Background: a thruster's motor sits in a dry tube, 43 mm outside. This piece closes the tube's rear end at 300 m depth (3.0 MPa). Datum: the tube's end face, on its axis.

Requirements:
- Seal in the tube's 38.5 mm bore, which is free for 9.5 mm.
- Take an M10 × 1 cable connector (ISO 6149) on the axis; its shank is 11 mm long. Its leads coil inside at 10.5 mm radius.
- Hold two M3 tie rods, 24.5 mm either side of the axis, which end 5 mm behind the datum.
- Take an M4 mount screw, radial and square to the tie rods' plane, 13.5 mm behind the datum and reaching 6.5 mm in. The mount cradles a 43 mm diameter.
- Carry a 10 mm zinc button on an M3 screw.
- Extend at most 20 mm behind the datum.
- 300 a year, fresh and sea water.

A round pressure closure with a central port is a turning job. I choose 6061-T6, anodised, with bare seats where the zinc must make contact.

The spigot is 8.5 mm long and 0.06 mm under the bore. It carries two O-rings of 1.5 mm cord in grooves whose floors lie 1.15 mm under the bore, a squeeze of 23%. Inside the spigot a 32 mm pocket gives the coiled leads room and still leaves 2.1 mm of wall under the grooves.

The end floor is 11 mm thick to take the connector's whole shank: its seal sits in the outer 1.6 mm and the thread behind. Pressure alone asks far less: 1.24 × 3.0 × 16²/11² = 8 MPa in a solid disc, and about twice that, 16 MPa, at the edge of the port.

The flange is 18 mm long and 43 mm across, so it continues the tube into the mount's cradle. The M4 hole and the zinc button's M3 hole are blind and stay in solid metal, so neither can leak. Two ears, 6 mm thick, reach out to the tie rods and are tapped right through; 3.5 mm fillets join them to the body.

The model, in OpenSCAD:

```openscad
// Tail cap. z runs along the axis into the tube; the tube's end face, the datum, lies at z = -108.

$fn = 96;
EPS = 0.01;

PITCH = [[3, 0.5], [4, 0.7]];
SIDES = [1, -1];

PORT_D = 10;
PORT_CONE = [11.1, 10.4, 1.6];
GLAND = [2, 1.15];  // 1.5 mm O-ring cord: groove width and depth under the bore
SPIGOT_PLAY = 0.06;
CAN_D = 43;
CAN_BORE = 38;
CAN_SEAT = 38.5;
CAN_BACK = -108;
TAIL_Z = -126;
TAIL_FLOOR = 11;
CAN_SPIGOT = 8.5;
CAN_GROOVES = [2.5, 5.7];  // from the cap's shoulder
TIE_R = 24.5;
EAR_W = 8;
EAR_T = 6;
EAR_FILLET = 3.5;
MOUNT_SCREW_Z = -121.5;

function polar(r, angle, z = 0) = [r * cos(angle), r * sin(angle), z];

// Half section of a round piece from [diameter, z] or [diameter, z, chamfer].
function half_section(points) =
    let (n = len(points), corners = [for (p = points) [p[0] / 2, p[1]]])
    [for (k = [0 : n - 1])
        let (p = points[k], v = corners[k])
        each len(p) > 2
            ? [for (step = [n - 1, 1])
                let (edge = corners[(k + step) % n] - v)
                v + edge / norm(edge) * p[2]]
            : [v]];

// A cap's spigot from its shoulder to its tip, with the O-ring grooves.
function spigot(bore, shoulder, length, grooves) =
    let (width = GLAND[0], d = bore - SPIGOT_PLAY, root = bore - 2 * GLAND[1])
    [
        [d, shoulder],
        for (g = grooves) each [
            [d, shoulder + g - width / 2],
            [root, shoulder + g - width / 2],
            [root, shoulder + g + width / 2],
            [d, shoulder + g + width / 2]
        ],
        [d, shoulder + length, 0.5]
    ];

// The O-ring housing of an ISO 6149 port, from the thread out to the face at z.
function port_mouth(z) = [
    [PORT_D, z + PORT_CONE[2] + 0.2],
    [PORT_CONE[1], z + PORT_CONE[2]],
    [PORT_CONE[0], z]
];

// Cutter for a tapped hole, from its mouth at the origin up along z.
module tapped(size, depth, through = false) {
    pitch = lookup(size, PITCH);
    translate([0, 0, -EPS]) {
        cylinder(d = size, h = depth + (through ? 2 : 1) * EPS);
        if (!through)
            cylinder(d = size - pitch, h = depth + 2 * pitch + EPS);
    }
}

// A cap's two ears for the tie rods, from z down.
module tie_ears(z) {
    // width over the fillets, where they run out on the cap's rim
    root_w = (EAR_W + 2 * EAR_FILLET) * CAN_D / (CAN_D + 2 * EAR_FILLET);
    translate([0, 0, z - EAR_T])
        linear_extrude(EAR_T)
            difference() {
                intersection() {
                    offset(r = -EAR_FILLET) offset(delta = EAR_FILLET) {
                        circle(d = CAN_D);
                        hull()
                            for (s = SIDES)
                                translate([s * TIE_R, 0]) circle(d = EAR_W);
                    }
                    square([2 * TIE_R + 2 * EAR_W, root_w], center = true);
                }
                circle(d = CAN_BORE);
            }
}

difference() {
    union() {
        rotate_extrude()
            polygon(half_section([
                each port_mouth(TAIL_Z),
                [CAN_D, TAIL_Z, 1.2],
                [CAN_D, CAN_BACK],
                each spigot(CAN_SEAT, CAN_BACK, CAN_SPIGOT, CAN_GROOVES),
                [32, CAN_BACK + CAN_SPIGOT, 0.4],
                [32, TAIL_Z + TAIL_FLOOR],
                [PORT_D, TAIL_Z + TAIL_FLOOR]
            ]));
        tie_ears(CAN_BACK);
    }

    // mount screw
    translate([0, CAN_D / 2, MOUNT_SCREW_Z]) rotate([90, 0, 0]) tapped(4, 8);

    // anode seat; the tube's ends and the caps' shoulders are left bare too, so that the anode guards all three
    translate(polar(14.5, 65, TAIL_Z)) tapped(3, 6);

    // tie rods
    for (s = SIDES)
        translate([s * TIE_R, 0, CAN_BACK - EAR_T]) tapped(3, EAR_T, through = true);
}
```
